In a wheel motor's gear stage the planets' carrier stands still and passes the reaction to the spindle.
- Three planet pins, 10 mm at the root, are pressed in on a 54 mm radius, evenly spaced.
- The spindle is 30 mm round with four flats, 25.3 mm across. The carrier must slide on by hand.
- On the spindle it fits between a bearing's inner ring, 38 mm across, and a circlip 13 mm further out.
- The turning housing's floor begins 3 mm beyond the inner ring, outside a 55 mm bore. The planets begin 16 mm beyond the ring.
- Reaction: 180 N m at peak, in both directions.
- It runs in grease. 400 a year.

The reaction has to pass through a joint that slides by hand, so I use the spindle's flats and no press fit. The hole is a 25.4 mm square, broached, with 0.1 mm of play. Its corners are cut off but still clear the 30 mm round by 0.1 mm.

All 13 mm between ring and circlip work as contact length. Four half-flats, each about 8 x 13 mm, share 180 N m at a mean lever of 5.4 mm. That is 8.4 kN each, or 80 MPa on average, which C45 bears unhardened. The play costs about 0.7° of lash at the carrier.

The disc is 132 across and 8 thick, which leaves 12 mm of metal outside the pins' centres. A 37.6 mm hub, 5 mm long, reaches through the housing's bore to the inner ring and keeps the disc 2 mm off the floor. It is turned from a sawn disc, and the pin seats are reamed.

The part in CadQuery (millimetres):

```python
"""Planet carrier. z runs outward along the spindle: the bearing's inner ring ends at z = -7, and the circlip lies on z = 6."""

import cadquery as cq

MODULE = 1.5
SUN_Z = 24
PLANET_Z = 48
PLANETS, PLANET_R = 3, MODULE * (SUN_Z + PLANET_Z) / 2
CARRIER_S, CARRIER_FLATS = (-2, 6), 25.4  # four flats take the gear's reaction of 180 N m

INNER_BEARING_S = -20
CARRIER_HUB_S = INNER_BEARING_S + 13

# a square with cut corners
carrier_hole = (
    cq.Workplane("XY")
    .rect(CARRIER_FLATS, CARRIER_FLATS)
    .extrude(10, both=True)
    .edges("|Z")
    .chamfer(4)
)

result = (
    cq.Workplane("XY", origin=(0, 0, CARRIER_S[0]))
    .circle(PLANET_R + 12)
    .extrude(CARRIER_S[1] - CARRIER_S[0])
    .faces("<Z")
    .workplane()
    .circle(18.8)
    .extrude(CARRIER_S[0] - CARRIER_HUB_S)
    .cut(carrier_hole)
    .faces(">Z")
    .workplane(origin=(0, 0, 0))
    .polarArray(PLANET_R, 60, 360, PLANETS)
    .hole(2 * 5)
)
```
